Design the support for an imaging sonar across the bow of an underwater vehicle. Datum: the height of the sonar's seat, on the centreline, in line with its screws; x runs aft and y to starboard.

The sonar weighs 1.6 kg and has two M5 threads, 8 mm deep, in its base at y = -230 and -150. Its centre of mass is at x = -30, y = -190. Launching can triple its weight.

The side plates' inner faces are at y = 320 either side. Each has two 5.5 mm holes at x = -11 and +11, 10 mm below the seat. The sonar's lead needs a tie, held by an M5 screw, at x = 16, y = -48. Other leads drop behind x = 34. Sea water; 12 a year.

At launch the sonar weighs 47 N and sits 130 mm from one plate, which bends the support by 47 x 130 x 510/640 = 4.9 N m. That is light work, so a plain bar of polypropylene will do: it floats, needs no coating and is routed from plate.

I make it 60 x 20 mm and 640 mm long. At the sonar's screw holes the stress is 1.3 MPa. In air it sags about 0.7 mm, which doesn't trouble a sonar.

The sonar hangs forward of its screws and tries to roll the bar. Two M5 screws in each end, 22 mm apart, stop that. Their threads are 23 mm deep, because the plastic is soft, and 20 mm of thickness leaves 7.5 mm on each side of them. The sonar is screwed on from below through 5.5 mm holes. The rear edge ends at x = 30, clear of the leads.

The part in build123d (millimetres):

```python
"""Sonar bar, drawn at its place in the vehicle: the brief's datum lies at (114, 0, 106), with z up."""

from build123d import *

WIDTH = 680
PLATE = 20
INSIDE = WIDTH / 2 - PLATE  # half the room between the side plates
REAR_BEAM_X = 988
DECK_Z = 362
DECK_RECESS = (162, 118)  # leaves room for the camera's leads
DECK_UNDER = DECK_Z - PLATE / 2
BULKHEAD_X = (428, 613)
BULKHEAD_T = 15
FLOOR_Z = 20
FLOOR_TOP = FLOOR_Z + PLATE / 2
LAMP_BAR, SONAR_BAR, BAR_WIDTH, BAR_BOLTS = (76, 425), (114, 96), 60, (-11, 11)
PORT = 12
PORT_PITCH = 1.5
POWER_PORT = 16
UPRIGHT_X = 322
SADDLE_Z = {"level": 42, "upright": 27, "stern": 55, "tilt": 91}  # along the housing
MAIN_CLAMP = (220, 25, 128, 115, 90, 8)
FOOT_SCREWS = 13
SHORT_REACH = BULKHEAD_X[0] - BULKHEAD_T / 2 - UPRIGHT_X
TILT_X = 70
TILT_Y = -176
TILT_Z = LAMP_BAR[1] - PLATE / 2 - SHORT_REACH
MAIN_Z = 155
GLAND = 32
LAMP_Y = 182
LAMP_RISE = 23
LAMP_FOOT = (68, 88)
SONAR_Y = -190
TIE_NECK = 9
TIE_THREAD = 11
PITCH = {3: 0.5, 4: 0.7, 5: 0.8, 6: 1, 8: 1.25, 10: 1.5, PORT: PORT_PITCH, POWER_PORT: 1.5, GLAND: 1.5}
CLEAR = {3: 3.4, 4: 4.5, 5: 5.5, 6: 6.6, 8: 9}
X, Y, Z = Vector(1, 0, 0), Vector(0, 1, 0), Vector(0, 0, 1)
SIDES = (-1, 1)


def spot(x, y, z, way=Z, x_dir=None):
    """A place whose z looks along way."""
    return Location(Plane((x, y, z), x_dir=x_dir, z_dir=way))


def outline(points, radius=0):
    """A flat polygon with rounded corners."""
    with BuildSketch() as sketch:
        Polygon(*points, align=None)
        if radius:
            fillet(sketch.vertices(), radius)
    face = sketch.face()
    return face if face.normal_at().Z > 0 else -face


def corners(profile):
    """The corners (diameter, z) of a turned profile; a third figure is that corner's chamfer."""
    points = []
    for before, (d, z, *edge), after in zip(profile[-1:] + profile, profile, profile[1:] + profile[:1]):
        for other in (before, after) if edge else (None,):
            step = Vector((other[0] - d) / 2, other[1] - z).normalized() * edge[0] if edge else Vector()
            points.append((d + 2 * step.X, z + step.Y))
    return points


def half_section(profile):
    """The face that is revolved about z."""
    return Plane.XZ * outline([(d / 2, z) for d, z in corners(profile)])


def holes(places, d, depth, point=False):
    """Holes that go in at each place, against its z; blind ones end in the drill's point."""
    cutter = Solid.revolve(half_section([(0, 0), (d, 0), (d, -depth), (0, -depth - 0.3 * d * point)]), 360, Axis.Z)
    add([place * cutter for place in places], mode=Mode.SUBTRACT)


def tapped(places, d, depth):
    """Blind threads, drilled three pitches deeper."""
    holes(places, d, depth)
    holes(places, round(d - PITCH[d] + 0.01, 1), depth + 3 * PITCH[d], point=True)


TILT = spot(TILT_X, TILT_Y, TILT_Z, Y, X)
REAR_FACE = REAR_BEAM_X + PLATE / 2


def leg_screws(saddle, reach, plate=PLATE):
    """Where a thruster saddle's screws go into the far face of its plate."""
    return [saddle * spot(0, -reach - plate, side * FOOT_SCREWS, -Y) for side in SIDES]


BAR_SCREWS = {name: [(x + dx, z) for dx in BAR_BOLTS] for name, (x, z) in (("Lamp bar", LAMP_BAR), ("Sonar bar", SONAR_BAR))}


def lamp_place(side):
    return spot(-8, side * LAMP_Y, LAMP_BAR[1] + PLATE / 2 + LAMP_RISE, X, Y)


LAMP_SCREWS = [lamp_place(side) * spot(0, -LAMP_RISE - PLATE, z, -Y) for side in SIDES for z in LAMP_FOOT]
SONAR_SCREWS = [spot(SONAR_BAR[0], SONAR_Y + side * 40, SONAR_BAR[1] - PLATE / 2, -Z) for side in SIDES]


def tie(member, bundle, screw, up, away):
    """A screw-eye tie: the piece that carries it, its bundle's diameter, and the place under the bundle, which lies away from the screw."""
    return member, bundle, spot(*screw, up, -away) * Pos(-bundle / 2 - TIE_NECK, 0, 0)


def flank_tie(side):
    """On a main pod saddle's sloping side, in the saddle's own coordinates."""
    shoulder, foot = Vector(side * (MAIN_CLAMP[2] + 7), -28), Vector(side * MAIN_CLAMP[3], FLOOR_TOP - MAIN_Z)
    down = (foot - shoulder).normalized()
    return tie("Main pod saddle", 22, shoulder + down * 20, Z.cross(down) * side, -down)


def side_tie(side, bundle, x, z, away=-X):
    return tie("Port side plate" if side < 0 else "Starboard side plate", bundle, (x, side * INSIDE, z), -Y * side, away)


POST_TIES, SILL_TIE = ((95, 290), (139, 158)), (256, 36)
TIES = {
    "port post 1": side_tie(-1, 7, *POST_TIES[0]), "starboard post 1": side_tie(1, 12, *POST_TIES[0]),
    "port post 2": side_tie(-1, 12, *POST_TIES[1]), "starboard post 2": side_tie(1, 12, *POST_TIES[1]),
    "port sill": side_tie(-1, 10, *SILL_TIE, Z - X / 2), "starboard sill": side_tie(1, 7, *SILL_TIE, Z + X / 4),
    "port lamp": tie("Deck", 7, (DECK_RECESS[0], -78, DECK_Z), -X, -Y), "starboard lamp": tie("Deck", 7, (DECK_RECESS[0], 78, DECK_Z), -X, Y),
    "port deck": tie("Deck", 10, (592, -262, DECK_UNDER), -Z, -Y),
    "compass 1": tie("Deck", 7, (598, -82, DECK_UNDER), -Z, -X - Y),
    "compass 2": tie("Aft floor bar", 7, (645, -186, FLOOR_TOP), Z, -Y),
    "port boom": tie("Bow floor bar", 12, (100, -270, FLOOR_TOP), Z, Y),
    "starboard boom": tie("Bow floor bar", 10, (108, 150, FLOOR_TOP), Z, -X),
    "bow array": tie("Bow floor bar", 10, (105, -110, FLOOR_TOP), Z, X + Y),
    "bow port": tie("Bow floor bar", 12, (136, -190, FLOOR_TOP), Z, X - Y / 2),
    "bow starboard": tie("Bow floor bar", 7, (136, 200, FLOOR_TOP), Z, X),
    "bow middle": tie("Bow floor bar", 7, (136, 20, FLOOR_TOP), Z, X),
    "sonar": tie("Sonar bar", 7, (130, -48, SONAR_BAR[1] + PLATE / 2), Z, -Y),
    "altimeter 1": tie("Fore floor bar", 7, (484, -296, FLOOR_TOP), Z, -Y),
    "altimeter 2": tie("Aft floor bar", 7, (665, -278, FLOOR_TOP), Z, -Y),
    "tether data": tie("Stern floor bar", 7, (930, 20, FLOOR_TOP), Z, -X - Y),
    "beacon": tie("Stern floor bar", 7, (962, -122, FLOOR_TOP), Z, -Y),
    "transponder": tie("Rear beam", 7, (REAR_FACE, -252, 415), X, -Y),
}
FLANK_TIES = [flank_tie(side) for side in SIDES]


def tie_screw(bundle, place):
    return place * Pos(bundle / 2 + TIE_NECK, 0, 0)


def tie_holes(member):
    screws = [tie_screw(bundle, place) for carrier, bundle, place in [*TIES.values(), *FLANK_TIES] if carrier == member]
    if screws:
        tapped(screws, 5, TIE_THREAD)


member = "Sonar bar"
centre = SONAR_BAR

with BuildPart() as bar:
    with Locations((centre[0], 0, centre[1])):
        Box(BAR_WIDTH + 12 * (member == "Lamp bar"), 2 * INSIDE, PLATE)
    tapped([spot(x, side * INSIDE, z, Y * side) for x, z in BAR_SCREWS[member] for side in SIDES], 5, 23)
    holes(LAMP_SCREWS if member == "Lamp bar" else SONAR_SCREWS, CLEAR[5], PLATE)
    tie_holes(member)
    if member == "Lamp bar":
        holes(leg_screws(TILT * Pos(0, 0, SADDLE_Z["tilt"]), SHORT_REACH), CLEAR[8], PLATE)

result = bar.part
```
